A small indoor robot rolls on two of these, so 6,000 are needed a year. On the wheel's axis, with zero at the tyre's middle and outward positive, a hub face bears at -5 mm and carries a drive hexagon 10 mm across flats and 3 mm high. A 5.2 mm axle passes through, and a 10 mm spring washer presses with 300 N on the outer face at 0. The rubber tyre has an inner groove 6 mm wide and 68.6 mm in diameter, and should be stretched by about 2%. The wheel carries 20 N from the floor, 0.3 N m when held under power, and a 15 N inward knock near the rim.

At 6,000 a year a moulded ABS wheel pays for a simple two-part mould. The rim is 70 mm across and 6 mm wide, which stretches the tyre by 2%.

A shallow dish joins rim and centre with a 1.8 mm wall. Five slots lighten it, and a 1.4 mm frame round each slot on the hollow side gives back stiffness against the sideways knock. Walls have 1 degree of draft, and the slots run out on a cone toward the hub.

A 2 mm floor remains over the hexagon socket, and the washer's 300 N passes through it into the hub; under the washer that is about 5 MPa. The hexagon socket is 10.2 mm across flats, for an easy fit by hand. At 0.3 N m each of its six flats takes about 17 N near a corner. Five 2 mm holes in small bosses sit between the slots.

The part in CadQuery (millimetres):

```python
"""Wheel."""

import math
import cadquery as cq

RIM_D, RIM_W = 70, 6
WHEEL_WALL = 1.8
DISH = [(7.5, 0), (19, -1.3), (33.5, 2.8)]  # radius and height of the hollow outer face
WHEEL_BACK = -5
SPOKES, SLOT_W, SPOKE_WALL = 5, 6, 1.4
RAMP_R, SLOT_IN, SLOT_OUT, RAMP_LAND = 9, 17.5, 31.5, 1.4
PIN_HOLE_R, PIN_HOLE, PIN_BOSS, PIN_BOSS_Z = 23, 2, 5, -4
HEX, HEX_DEEP, HEX_PLAY = 10, 3, 0.2  # the hub's drive
AXLE_HOLE, LEAD_IN = 5.3, 0.3
DRAFT = 1


def turned(section):
    """The closed half section, revolved about the axle."""
    return section.close().revolve(360, (0, 0), (0, 1))


def dish(lower, out, floor):
    """All that lies under the wheel's outer face, lowered by lower, to the radius out."""
    start, middle, end = [(r, z - lower) for r, z in DISH]
    section = cq.Workplane("XZ").moveTo(*start).threePointArc(middle, end)
    if out > end[0]:
        section = section.lineTo(out, end[1])
    return turned(section.lineTo(out, floor).lineTo(0, floor).lineTo(0, -lower))


def slot_bodies(grow):
    """The five slots, each widened by grow."""
    plan = (
        cq.Sketch()
        .rect(SLOT_OUT - RAMP_R + 2 + 2 * grow, SLOT_W + 2 * grow)
        .vertices()
        .fillet(0.6 + grow)
    )
    slot = (
        cq.Workplane("XY", origin=((RAMP_R + SLOT_OUT - 2) / 2, 0, RIM_W / 2))
        .placeSketch(plan)
        .extrude(WHEEL_BACK - RIM_W / 2, taper=DRAFT)
    )
    bodies = slot
    for i in range(1, SPOKES):
        bodies = bodies.union(slot.rotate((0, 0, 0), (0, 0, 1), i * 360 / SPOKES))
    return bodies


def ramp():
    """The cone on which the slots run out toward the hub."""
    return turned(
        cq.Workplane("XZ").polyline([
            (0, WHEEL_BACK - 1),
            (SLOT_IN, WHEEL_BACK - 1),
            (SLOT_IN - 0.1, WHEEL_BACK + RAMP_LAND),
            (RAMP_R, 0),
            (RAMP_R - 1, 1),
            (0, 1),
        ])
    )


lean, inside = RIM_W * math.tan(math.radians(DRAFT)), RIM_D / 2 - WHEEL_WALL

# a frame round each slot, on the hollow side
spokes = (
    slot_bodies(SPOKE_WALL)
    .intersect(dish(WHEEL_WALL / 2, RIM_D / 2, WHEEL_BACK - 2))
    .cut(cq.Workplane(obj=cq.Solid.makeCone(SLOT_IN - 2, RAMP_R - 4, 4.4, cq.Vector(0, 0, WHEEL_BACK))))
)
slots = slot_bodies(0).cut(ramp())

rim = turned(
    cq.Workplane("XZ").polyline([
        (inside - 0.4, -RIM_W / 2),
        (RIM_D / 2, -RIM_W / 2),
        (RIM_D / 2 - lean, RIM_W / 2 - 0.5),
        (RIM_D / 2 - lean - 0.5, RIM_W / 2),
        (DISH[-1][0], RIM_W / 2),
        (inside - 0.4 - lean, RIM_W / 2 - 1),
    ])
)
hub = cq.Workplane("XY", origin=(0, 0, -1)).circle(DISH[0][0]).extrude(WHEEL_BACK + 1, taper=DRAFT)
pin_bosses = (
    cq.Workplane("XY", origin=(0, 0, -2))
    .polarArray(PIN_HOLE_R, 180 / SPOKES, 360, SPOKES)
    .circle(PIN_BOSS / 2)
    .extrude(PIN_BOSS_Z + 2, taper=DRAFT)
)
drive = (
    cq.Workplane("XY", origin=(0, 0, WHEEL_BACK))
    .polygon(6, (HEX + HEX_PLAY) / math.cos(math.pi / 6))
    .extrude(HEX_DEEP)
)

wheel = (
    dish(0, DISH[-1][0], WHEEL_BACK)
    .cut(dish(WHEEL_WALL, RIM_D / 2, WHEEL_BACK - 1))
    .union(rim)
    .union(spokes)
    .union(hub)
    .union(pin_bosses)
    .cut(slots)
    .cut(drive)
)
wheel = (
    wheel.copyWorkplane(cq.Workplane(cq.Plane((0, 0, WHEEL_BACK + HEX_DEEP), (1, 0, 0), (0, 0, -1))))
    .pushPoints([(0, 0)])
    .cskHole(AXLE_HOLE, AXLE_HOLE + 2 * LEAD_IN, 90, depth=-WHEEL_BACK)
)
wheel = (
    wheel.copyWorkplane(cq.Workplane("XY", origin=(0, 0, RIM_W / 2)))
    .polarArray(PIN_HOLE_R, 180 / SPOKES, 360, SPOKES)
    .hole(PIN_HOLE)
)

result = wheel
```
